The turning frame of a glass lifter is locked by a sprung plunger that drops into one of eight holes. Please design the plunger.

Distances run from the glass side of the index plate, toward the operator. The plate lies from 0 to 10 mm and its holes are 17 mm. A base from 16 to 28 mm guides the plunger in a 16 mm bore. A bridge from 80 to 95 mm has a 16.2 mm bore. A lifting fork, with a slot 18 mm wide, lies with its upper face at 48 mm. A compression spring, 22 mm inside and 26 mm outside, presses from the bridge's underside toward the plate.

The fork raises the plunger 12.5 mm, and the travel must end there against the bridge. Locked, the plate pushes sideways with 4.6 kN. It is worked many times a day, outdoors. 200 a year.

Everything here is round and on one axis, so the plunger is turned in one piece, 85 mm long. The guide diameter is 15.85 mm, for a free slide in the 16 mm bore.

The plate's push acts about 10 mm from the base's guide. That bends the plunger with 46 Nm, or 117 MPa on this diameter. The stress is modest, but the nose strikes and rubs in the holes, so I use 42CrMo4, hardened, with both guides ground afterwards. A 2 mm taper on the nose helps it find its hole.

A 30 mm collar, 4 mm thick, sits on the fork. It is wide enough to span the 18 mm slot and to seat the spring. Above it a 20 mm shoulder stands inside the spring and ends at 67.5 mm, which is 12.5 mm under the bridge. There it stops the lift, with the nose 2.5 mm clear of the plate. The tail stays in the bridge's bore throughout.

The part in CadQuery (millimetres):

```python
"""Index plunger."""

import math
import cadquery as cq


def cos(degrees):
    return math.cos(math.radians(degrees))


def tan(degrees):
    return math.tan(math.radians(degrees))


HUB_PLATE_Z = 50
INDEX_R = 86
BRIDGE_Z = 130
INDEX_SHAFT_Y = -102
INDEX_SHAFT_Z = 89
INDEX_FLAT = 4
FORK_T = 5
FORK_Z = INDEX_SHAFT_Z + INDEX_FLAT
PLUNGER_D = 15.85
PLUNGER_TOP = 135
INDEX_SWING = 21
COLLAR_D, COLLAR_T, PLUNGER_STOP_D = 30, 4, 20
COLLAR_Z = FORK_Z + FORK_T
PLUNGER_LIFT = (COLLAR_D / 2 - INDEX_R - INDEX_SHAFT_Y) * tan(INDEX_SWING) + (INDEX_FLAT + FORK_T) * (1 / cos(INDEX_SWING) - 1)


def half_section(*points):
    """Half the section of a round piece, as (diameter, z)."""
    return cq.Workplane("XZ").polyline([(d / 2, z) for d, z in points]).close()


PLUNGER_L = PLUNGER_TOP - HUB_PLATE_Z
PLUNGER_COLLAR = COLLAR_Z - HUB_PLATE_Z
PLUNGER_STOP = BRIDGE_Z - PLUNGER_LIFT - HUB_PLATE_Z

collar_top = PLUNGER_COLLAR + COLLAR_T
plunger = half_section(
    (0, 0), (PLUNGER_D - 3, 0), (PLUNGER_D, 2), (PLUNGER_D, PLUNGER_COLLAR), (COLLAR_D, PLUNGER_COLLAR),
    (COLLAR_D, collar_top), (PLUNGER_STOP_D, collar_top), (PLUNGER_STOP_D, PLUNGER_STOP),
    (PLUNGER_D, PLUNGER_STOP), (PLUNGER_D, PLUNGER_L - 1), (PLUNGER_D - 2, PLUNGER_L), (0, PLUNGER_L),
).revolve(360, (0, 0, 0), (0, 1, 0))

result = plunger
```
